An air cylinder beside a hinged lid has to swivel as the lid moves, and this part joins the two. Datum is the centre of the cylinder's front shoulder, with the rod pointing down: below the shoulder stands a nose thread M22 x 1.5, 14 long, with a nut 7 thick. The swivel axis is level, crosses the rod's axis and lies 30 below the shoulder. There the lid carries a 16 mm journal, reaching from 33 to 17.6 from the rod's axis, for a flanged bronze bush of 22 outside and 15 long with a 3 mm flange. A screw holds a 24 mm washer against the journal's free end. The cylinder pushes with up to 344 N and pulls with 289 N. Two per machine, 400 a year.

The shoulder is level and the journal's bush needs an upright wall, so the part is an angle. It is milled from 6061-T6 bar, 36 wide, and anodised.

**Top plate:** 5 thick with a 22.2 hole for the nose. That leaves 9 of the 14 mm thread for the 7 mm nut. At the end of the root's 3 mm fillet, 17.8 from the rod's axis, 344 N bends it with 6.1 N·m, or about 41 MPa.

**Leg:** 12 thick, exactly the bush's length under its flange. Its back lies 32.8 from the rod's axis, 0.2 clear of the journal's shoulder. It is 46 long, which leaves 5 of wall below the 22 mm bore and 7 at each side. The flange faces the cylinder, and a 0.5 chamfer there leads the bush in.

Bush seat and cylinder seat are cut in one set-up, so the cylinder stands square to its swivel.

The model, in build123d:

```python
"""Swivel bracket. An angle under the cylinder's shoulder, whose leg turns on the lid's journal. The bush's flange lies under the screw's washer and keeps it on."""

import math
from build123d import *

SEAT_MOUTH, ROOT_R = 0.5, 3  # lead-in of a bush's seat; fillet in the corner of a milled angle
LID_W = 340
SPOT_FACE = 1.5
BUSH_L = 15
CYL_X = 205
SWIVEL_DROP = 30
CYL_NOSE_D = 22
SWIVEL_W, SWIVEL_T, SWIVEL_LEG_T, SWIVEL_LEG_H = 36, 5, 12, 46
JOURNAL_L = BUSH_L + 0.4
COLLAR_T = 3.5
SWIVEL_BUSH_D = 22
NOSE_HOLE = CYL_NOSE_D + 0.2  # ISO 6432 nose
SWIVEL_BACK = CYL_X - LID_W / 2 + SPOT_FACE - COLLAR_T - (JOURNAL_L - BUSH_L) / 2  # cylinder's axis to the leg's back, which faces the lid
X = Vector(1, 0, 0)
Y = Vector(0, 1, 0)
BELOW = (Align.CENTER, Align.CENTER, Align.MAX)
CUT = Mode.SUBTRACT


def facing(point, way, across=None):
    """A place at point whose z runs along way, and whose x along across."""
    if across is None:
        across = Y if abs(Vector(way).X) > 0.9 else X
    return Location(Plane(origin=point, x_dir=across, z_dir=way))


def drilled(d, depth):
    Cylinder(d / 2, depth, align=BELOW, mode=CUT)


def rims(builder, d):
    return builder.edges().filter_by(GeomType.CIRCLE).filter_by(lambda edge: math.isclose(edge.radius, d / 2))


with BuildPart() as bracket:
    with BuildSketch(Plane.XZ) as side:
        with Locations((-SWIVEL_BACK, 0)):
            Rectangle(SWIVEL_BACK + SWIVEL_W / 2, SWIVEL_T, align=(Align.MIN, Align.MAX))
            Rectangle(SWIVEL_LEG_T, SWIVEL_LEG_H, align=(Align.MIN, Align.MAX))
        fillet(side.vertices().sort_by_distance((SWIVEL_LEG_T - SWIVEL_BACK, -SWIVEL_T, 0))[0], ROOT_R)
    extrude(amount=SWIVEL_W / 2, both=True)
    drilled(NOSE_HOLE, SWIVEL_T)
    with Locations(facing((-SWIVEL_BACK, 0, -SWIVEL_DROP), -X)):
        drilled(SWIVEL_BUSH_D, SWIVEL_LEG_T)
    chamfer(rims(bracket, SWIVEL_BUSH_D).sort_by(Axis.X)[-1], SEAT_MOUTH)

result = bracket.part
```
